A transformer's voltage is set by hand, with the power off, by a switch under its cover. The fitter has to see which of five positions it is in. Design the scale for it.

Everything is measured from the switch's upright axis and the top of the cover. The threaded neck, M20 x 1.5, stands 14 mm out of the cover and takes a nut 10 high and 30 across flats. The pointer turns 18 above the cover, and its tip reaches 32 from the axis. The positions are 30° apart, two on each side of the middle one. A bushing's clamp ring begins 45 from the axis.

The scale bears no load. It sits in a ventilated bay at -45 to +40 °C, and gets oily and is wiped. The transformer takes one; we make 150 a year.

The nut that holds the switch can hold the scale as well, so this is a plain disc with a hole of 20.3 mm for the M20 neck. At 1 thick it leaves 14 - 1 - 10 = 3 of neck above the nut.

Five ticks stand 30° apart. They run from 34 to 42 from the axis, so, seen from straight above, they start just outside the pointer's tip and are never covered by it. The fitter must read the scale from there: the pointer turns 18 - 1 = 17 above the disc, and the ticks' inner ends are 2 x 34 x sin 15° = 17.6 apart, so from 45° to one side it seems to stand almost a whole position off. The disc is 88 across, so that, seen from above, it ends 1 short of the clamp ring.

The ticks and numbers are engraved, with lines 0.4 wide and 0.3 deep, because a printed mark could come off with the oil. The same laser then cuts the outline, so 150 a year need no tool. Aluminium 5052 needs no paint in this bay.

The hole is round and has no key. The fitter lines up the middle tick with the switch's middle position before tightening the nut.

Five ticks alone are alike: nothing would tell position 1 from position 5, and the fitter could turn the voltage the wrong way. So the numbers 1 to 5, 5 high, stand beside the ticks in the order of the switch's positions, anticlockwise as seen from above. Each number's middle is 38 x sin 7° = 4.6 from its own tick and at least 38 x sin 23° = 14.8 from any other, so it is plain which tick it belongs to. The numbers lie between 35 and 41 from the axis, outside the pointer's tip and within the disc. They are upright when the middle tick points to the right, as a fitter at the rear doors sees it. The voltage that each number stands for belongs on the transformer's rating plate.

The part in CadQuery (millimetres):

```python
"""Tap dial."""

import cadquery as cq

HOLE_PLAY = 0.3
SIGN_T = 1
LOCK_THREAD = 20
TAPS, TAP_STEP, TAP_DIAL_D, TAP_TICKS, TICK = 5, 30, 88, (34, 42), (0.4, 0.3)  # a tick's width and depth
TAP_ANGLES = [TAP_STEP * (tap - TAPS // 2) for tap in range(TAPS)]
NUMBER_ASIDE = 7  # degrees from a tick to the middle of its number
NUMBERS = (  # middle lines of 1 to 5, which are 5 high with the width of the stroke
    ((-1, 1.3), (0, 2.3), (0, -2.3)),
    ((-1.3, 2.3), (1.3, 2.3), (1.3, 0), (-1.3, 0), (-1.3, -2.3), (1.3, -2.3)),
    ((-1.3, 2.3), (1.3, 2.3), (-0.2, 0.3), (1.3, 0.3), (1.3, -2.3), (-1.3, -2.3)),
    ((0.6, -2.3), (0.6, 2.3), (-1.3, -0.8), (1.3, -0.8)),
    ((1.3, 2.3), (-1.3, 2.3), (-1.3, 0), (1.3, 0), (1.3, -2.3), (-1.3, -2.3)),
)
LOCK_HOLE = LOCK_THREAD + HOLE_PLAY


def ring(outer, inner, height):
    return cq.Workplane("XY").circle(outer / 2).circle(inner / 2).extrude(height)


def number_strokes(line, angle):
    """The strokes of an upright number, as wide and deep as a tick, at that angle round the axis."""
    middle = cq.Plane.XY().rotated((0, 0, angle)).toWorldCoords((sum(TAP_TICKS) / 2, 0, SIGN_T))
    for start, end in zip(line, line[1:]):
        a, b = cq.Vector(*start), cq.Vector(*end)
        plane = cq.Plane(middle + (a + b) * 0.5, b - a, cq.Vector(0, 0, 1))
        yield cq.Workplane(plane).box((b - a).Length + TICK[0], TICK[0], 2 * TICK[1])


def make_tap_dial():
    """Clamped under the tap changer's nut, with a tick and a number for each tap."""
    dial = (
        ring(TAP_DIAL_D, LOCK_HOLE, SIGN_T)
        .faces(">Z")
        .workplane()
        .polarArray(sum(TAP_TICKS) / 2, TAP_ANGLES[0], TAP_STEP, TAPS, fill=False)
        .rect(TAP_TICKS[1] - TAP_TICKS[0], TICK[0])
        .cutBlind(-TICK[1])
    )
    for line, angle in zip(NUMBERS, TAP_ANGLES):
        for stroke in number_strokes(line, angle + NUMBER_ASIDE):
            dial = dial.cut(stroke)
    return dial


result = make_tap_dial()
```
